Right in front of the elevator, the tailplane's two skins end with nothing between them. Please fill that gap with a spar.

Datum is the hinge line, on the outside of the lower skin; measure forward along that skin. The skins are 0.5 thick. Over their outsides the tailplane is 7.6 deep at the hinge and opens at 6° going forward. The lower skin ends 0.5 ahead of the hinge, and at the bottom the ribs stop 7 ahead of it. These ends are cut square to the tailplane's middle plane, not to the lower skin, so at the top they lie 0.4 further back: the upper skin ends at 0.1 and the ribs at 6.6. The tailplane is 714 wide and straight along the hinge, and its left and right skins meet in the middle.

The elevator swings 20° each way on a tape bonded under the lower skin, and loads the rear edge with about 10 N, spread along the span. Glue needs about 0.05 a side. Every gram here needs about eight more at the battery to balance it. We make 40 a year.

The load is small and the mass counts ninefold, so I choose cedar. At about 0.37 g/cm³ the spar weighs 11 g; spruce would weigh about 13.

It is one straight strip, 714 long, so it also ties the left and right skins together across the middle. It is 6 wide. It stands square to the lower skin. At the bottom its rear face is flush with that skin's edge, 0.5 ahead of the hinge, and its front face stops 0.5 short of the ribs. At the top it lies 0.4 inside the upper skin's edge and stops only 0.1 short of the ribs. A rib can therefore be only 0.1 too long before it touches the spar, and any push from there moves the spar out past the lower skin's edge. Sand back a rib that touches, so that it can't push the spar towards the elevator.

The top is planed at 6° to the bottom, to follow the skins. That makes it 6.5 high at the rear and 7.2 in front, with the glue's gap on both faces. A plain bevelled strip like this is sawn to length and needs no other cuts. The rear face and both ends are painted, because they stay open to the weather; the bonded faces are left bare.

CAD program (build123d, mm):

```python
"""Tailplane hinge spar."""

import math
from build123d import *

GLUE = 0.05
SKIN = 0.5
TAIL_REAR_ANGLE = 3
TAIL_EDGE = 1.2
TAILPLANE = (0, 357, -954, -1016, -1170)  # root y, tip y, leading edge at root and tip, trailing edge
FLAP_CHORD = 61
HINGE_GAP = 0.5
HINGE_SPAR = 6


def tan(degrees):
    return math.tan(math.radians(degrees))


def prism(plane, corners, length, mode=Mode.ADD):
    """A polygon drawn out evenly to both sides of its plane."""
    with BuildSketch(plane) as outline:
        Polygon(*corners, align=None)
    extrude(outline.sketch, length / 2, both=True, mode=mode)


def inner_wedge(depth, rear, front):
    """The corners of what fits between two skins."""
    floor = SKIN + GLUE
    return [(rear, floor), (front, floor), (front, depth(front) - floor - 0.02), (rear, depth(rear) - floor - 0.02)]


def tail_depth(x):
    return TAIL_EDGE + (x + FLAP_CHORD) * tan(2 * TAIL_REAR_ANGLE)


ELEVATOR_L = 2 * TAILPLANE[1]
corners = inner_wedge(tail_depth, HINGE_GAP, HINGE_GAP + HINGE_SPAR)
length = ELEVATOR_L

with BuildPart() as piece:
    prism(Plane.XZ, corners, length)

result = piece.part
```
